Needed: the block that ends the forward swing of a painting robot's lower arm. It stands on a pad of the iron turret. Radii run along the tab's centreline at contact; the datum is at radius 127, 54 mm behind that line.
- Pad: two M10 threads, 10 mm to each side of the datum along the radius. A shoulder 6 mm high stands 16 mm behind the datum.
- Rubber buffer: 40 mm along the radius, 36 high, 12 thick, its middle 29 mm above the pad. It is glued on and held by two M3 screws at radius 111.5, 24 and 34 mm above the pad.
- The arm's tab must meet the rubber 28 mm ahead of the datum. It covers radius 116 to 150, from 25 mm above the pad upward.
- The round reducer case has a radius of 98.
- Load: 15 kN toward the shoulder.
- 200 a year; wet booth.

The rubber's place fixes the front face 16 mm ahead of the datum, so the block is 32 mm deep and its back stands on the shoulder. That contact takes the 15 kN at about 15,000 / (42 × 6) = 60 MPa, easy for C45.

The tab pushes about 36 mm up, and the shoulder holds at about 3 mm, so the block wants to tip: 15 kN × 33 mm = 495 N m. The screws are 16 mm from the back edge and share 31 kN, about 15 kN each, which M10 of class 12.9 carries.

A height of 48 mm and a length of 42 mm back the whole buffer and stay 14 mm off the reducer's case. The screw heads are sunk 15 mm, which leaves 33 mm under them. Two blind M3 threads in the front face take the buffer's screws. The block is milled in two set-ups.

The model, in CadQuery:

```python
"""Axis 2 stop."""

import math
import cadquery as cq

DRILL_POINT = 140
PITCH = {3: 0.5, 4: 0.7, 5: 0.8, 6: 1, 8: 1.25, 10: 1.5, 12: 1.75, 20: 1.5}
TAP_DRILL = {3: 2.5, 4: 3.3, 5: 4.2, 6: 5, 8: 6.8, 10: 8.5, 12: 10.2, 20: 18.5}
CLEAR = {3: 3.4, 4: 4.5, 5: 5.5, 6: 6.6, 8: 9, 10: 11, 12: 13.5, 16: 18}
CAP_HEAD = {3: (5.5, 2.5), 4: (7, 3), 5: (8.5, 4), 6: (10, 5), 8: (13, 6), 10: (16, 8)}   # ISO 4762: head and key


def drilled_depth(size, depth):
    """How deep the drill's full diameter goes: three pitches past a blind thread."""
    return depth + 3 * PITCH[size]


def tapped(size, depth):
    """The cutter for a blind tapped hole that enters at the origin and runs along -X."""
    r, drill_r = size / 2, TAP_DRILL[size] / 2
    drilled = drilled_depth(size, depth)
    tip = drilled + drill_r / math.tan(math.radians(DRILL_POINT / 2))
    return (
        cq.Workplane("XY")
        .polyline([(0, 0), (0, r), (-depth, r), (-depth, drill_r), (-drilled, drill_r), (-tip, 0)])
        .close()
        .revolve(360, (0, 0, 0), (1, 0, 0))
    )


STOP_2_SIZE = (32, 42)
STOP_2_PITCH = 20
STOP_2_SIDES = (-1, 1)                                  # back and forward
STOP_2_FACE = STOP_2_SIZE[0] / 2
STOP_2_SPOTS = [(0, STOP_2_PITCH / 2), (0, -STOP_2_PITCH / 2)]
BUFFER_SPOTS = [(-15.5, 5), (-15.5, -5)]     # its two screws lie nearer the axis than the tab reaches, even with the rubber crushed

STOP_2_HEIGHTS, BUFFER_2_LEVELS, STOP_2_GRIP = (58, 48), (40, 29), 33
side, height, level = STOP_2_SIDES[1], STOP_2_HEIGHTS[1], BUFFER_2_LEVELS[1]

stop = (
    cq.Workplane("XY")
    .box(*STOP_2_SIZE, height, centered=(True, True, False))
    .edges("|Z")
    .fillet(1)
)

stop = (
    stop.faces(">Z")
    .workplane(origin=(0, 0, height))
    .pushPoints(STOP_2_SPOTS)
    .cboreHole(CLEAR[10], CAP_HEAD[10][0] + 1, height - STOP_2_GRIP)
)

thread = tapped(3, 5)
for y, z in BUFFER_SPOTS:
    stop = stop.cut(thread.translate((STOP_2_FACE, -side * y, z + level)))

result = stop
```
